Lid for a small oven that shrinks sleeves over fibre joints; the user wants to watch the sleeve. 8,000 a year.

Datum: the oven's top face z = 0, hinge line y = 0 with forward negative, centreline x = 0; in mm.

- Hinge: 2 mm pins at z 3.5. Fixed lugs cover x 29.95 to 32.75 and 40.3 to 41.7 on each side.
- Separate cable clamps begin at x ±38.8.
- Two catches, 10 x 9 and 4 high, are bonded into the lid at x ±30. Their undersides lie at z 7.5 and they cover y -24.7 to -15.7. Magnet posts 6.6 across rise beneath them to z 7.4 at y -19.3.
- A folding rack rests on the lid at z 7, from y -7 backward.
- The heated trough lies along x at y -11. Its rim is at z -1.9 and reaches 200 °C.
- Must open at least 100 degrees, by one finger.

The sleeve must be seen, so the lid is clear polycarbonate, injection moulded with 1.8 mm walls and 1 degree of draft. Polycarbonate softens near 145 °C, so it must stay off the trough: the roof's inner face is at least 7 mm above the rim, and the finger scoop passes about 4 mm from it. Its temperature in repeated use still has to be tested.

The lid is 77 mm wide, 0.3 mm short of each clamp. Its roof is flat at z 7 under the rack and rises toward the front, to z 11.3, which makes height for the catches. Each catch drops into a window 10.8 mm wide. The front wall ends there as a ledge at z 7.5, while the rear of the window is open.

A knuckle 5 mm wide on each side, with a 2.2 mm bore, turns between two lugs, so its pin is held at both ends. The rear wall is cut away below the roof so that the lid can swing back past the lugs. A 39 mm wide scoop in the front takes the finger.

The model, in CadQuery:

```python
"""Heater lid. Here the oven's top face lies at z = 117 and the hinge line at y = 91."""

from math import cos, radians, sin, sqrt, tan

import cadquery as cq

DRAFT = 1
HEAT_TOP = 117
HEAT_HINGE = (91, 120.5)
HEAT_ROOF = 124
KNUCKLE_R = 2.2
LID_LUG = 31.35
CATCH_AT = (30, 71.7)
CATCH_Z = 124.5


def pair(u, v):
    return [(u, v), (-u, v)]


def rounded(width, height, r):
    return cq.Sketch().rect(width, height).vertices().fillet(r)


def brim(part, slope=0.6):
    """The edges round the faces that look up."""
    edges = [e for f in part.faces().vals() if f.normalAt().z > slope for e in f.Edges()]
    return [e for e in edges if sum(e.isSame(other) for other in edges) == 1]


HINGE_ROOM = [(85.6, 107), (86.6, 119), (88.6, HEAT_ROOF - 1.8), (110, HEAT_ROOF - 1.8), (110, 107)]
LID_SLOPE = [(60, 128.3), (70.5, 128.3), (80, HEAT_ROOF)]


def roof(w=0):
    """The side view of the heater's lid: a slope in front, and a flat behind it."""
    back = HEAT_HINGE[0] + 2.5 + w
    points = [(60, 100), *[(y, z - w) for y, z in LID_SLOPE], (back, HEAT_ROOF - w), (back, 100)]
    body = cq.Workplane("YZ", origin=(-40, 0, 0)).polyline(points).close().extrude(80)
    for (y, z), r in zip(LID_SLOPE[1:], (8, 20)):
        body = body.edges(cq.selectors.NearestToPointSelector((0, y, z - w))).fillet(r)
    return body


def finger_scoop(w=0):
    depth = 10 + w
    inset = depth * tan(radians(2))
    width, length, r = 39 + 2 * w, 14 + 2 * w, 2 + w
    floor = rounded(width - 2 * inset, length - 2 * inset, r - inset)
    mouth = rounded(width, length, r).moved(cq.Location(cq.Vector(0, 0, depth)))
    return cq.Workplane("XY", origin=(0, 66, 120 - w)).placeSketch(floor, mouth).loft(ruled=True)


def lid_form():
    return (
        cq.Workplane("XY", origin=(0, 86.2, HEAT_TOP))
        .placeSketch(rounded(77, 40, 2.5))
        .extrude(130 - HEAT_TOP, taper=DRAFT)
        .intersect(roof())
        .cut(finger_scoop())
    )


def lid_room(w):
    """The room inside the lid, with walls of w and rounded upper edges."""
    r = w / 3
    lean = tan(radians(DRAFT))
    half = 77 / 2 - w
    top = LID_SLOPE[0][1] - w

    # sides and scoop, running out past the front wall
    room = (
        cq.Workplane("XZ", origin=(0, 108, 0))
        .polyline([
            (-half, HEAT_TOP),
            (half, HEAT_TOP),
            (half - (130 - HEAT_TOP) * lean, 130),
            (-half + (130 - HEAT_TOP) * lean, 130),
        ])
        .close()
        .extrude(44)
        .intersect(roof(w))
        .cut(finger_scoop(w))
    )
    edges = [e for e in brim(room) if e.Center().z > 121 and 65 < e.Center().y < 94]
    room = room.newObject(edges).fillet(r)

    # the wall's section, measured outward from the axis of the front corner
    corner_x, corner_y, corner_r = 77 / 2 - 2.5, 86.2 - 20 + 2.5, 2.5 - w
    arc_z = top - r
    arc_u = corner_r - (arc_z - HEAT_TOP) * lean - r / cos(radians(DRAFT))

    def on_arc(angle):
        return arc_u + r * cos(radians(angle)), arc_z + r * sin(radians(angle))

    def in_front(u, z):
        return corner_y - u, z

    # front wall
    front = (
        cq.Workplane("YZ", origin=(-40, 0, 0))
        .moveTo(60, HEAT_TOP - 1)
        .lineTo(*in_front(corner_r + lean, HEAT_TOP - 1))
        .lineTo(*in_front(*on_arc(DRAFT)))
        .threePointArc(in_front(*on_arc(45)), in_front(arc_u, top))
        .lineTo(*in_front(arc_u, 130))
        .lineTo(60, 130)
        .close()
        .extrude(80)
    )
    room = room.cut(front)

    # front corners
    square = cq.Workplane("XY").box(4, 10, 14, centered=False).translate((corner_x, corner_y - 10, HEAT_TOP - 1))
    corner = (
        cq.Workplane("XZ", origin=(corner_x, corner_y, 0))
        .moveTo(0, HEAT_TOP)
        .lineTo(corner_r, HEAT_TOP)
        .lineTo(*on_arc(DRAFT))
        .threePointArc(on_arc(45), (0, arc_z + sqrt(r**2 - arc_u**2)))
        .close()
        .revolve(90, (0, 0), (0, -1))
    )
    room = room.cut(square).cut(square.mirror("YZ"))
    return room.union(corner).union(corner.mirror("YZ"))


CATCH_WINDOWS = [(CATCH_Z, 11), (CATCH_Z - 2, 5)]  # a ledge in front, open behind

lid = lid_form().cut(lid_room(1.8))
lid = lid.cut(cq.Workplane("YZ", origin=(-40, 0, 0)).polyline(HINGE_ROOM).close().extrude(80))

# the pin is carried on both sides of the knuckle
lid = lid.cut(
    cq.Workplane("XY", origin=(0, 0, 120))
    .pushPoints(pair(LID_LUG, HEAT_HINGE[0] + 0.9))
    .rect(3.3, 8)
    .extrude(10)
)

for z, length in CATCH_WINDOWS:
    lid = lid.cut(
        cq.Workplane("XY", origin=(0, 0, 130))
        .pushPoints(pair(CATCH_AT[0], CATCH_AT[1] + 4.5 - length / 2))
        .rect(10.8, length)
        .extrude(z - 130, taper=3)
    )

y, z = HEAT_HINGE
knuckle = (
    cq.Workplane("YZ", origin=(33, 0, 0))
    .polyline([
        (y - KNUCKLE_R - 0.1, HEAT_ROOF - 1),
        (y - KNUCKLE_R, z - KNUCKLE_R),
        (y + KNUCKLE_R, z - KNUCKLE_R),
        (y + KNUCKLE_R + 0.1, HEAT_ROOF - 1),
    ])
    .close()
    .moveTo(y, z)
    .circle(2.2 / 2)
    .extrude(5)
    .edges("|X")
    .edges("<Z")
    .fillet(2)
)

result = lid.union(knuckle).union(knuckle.mirror("YZ"))
```
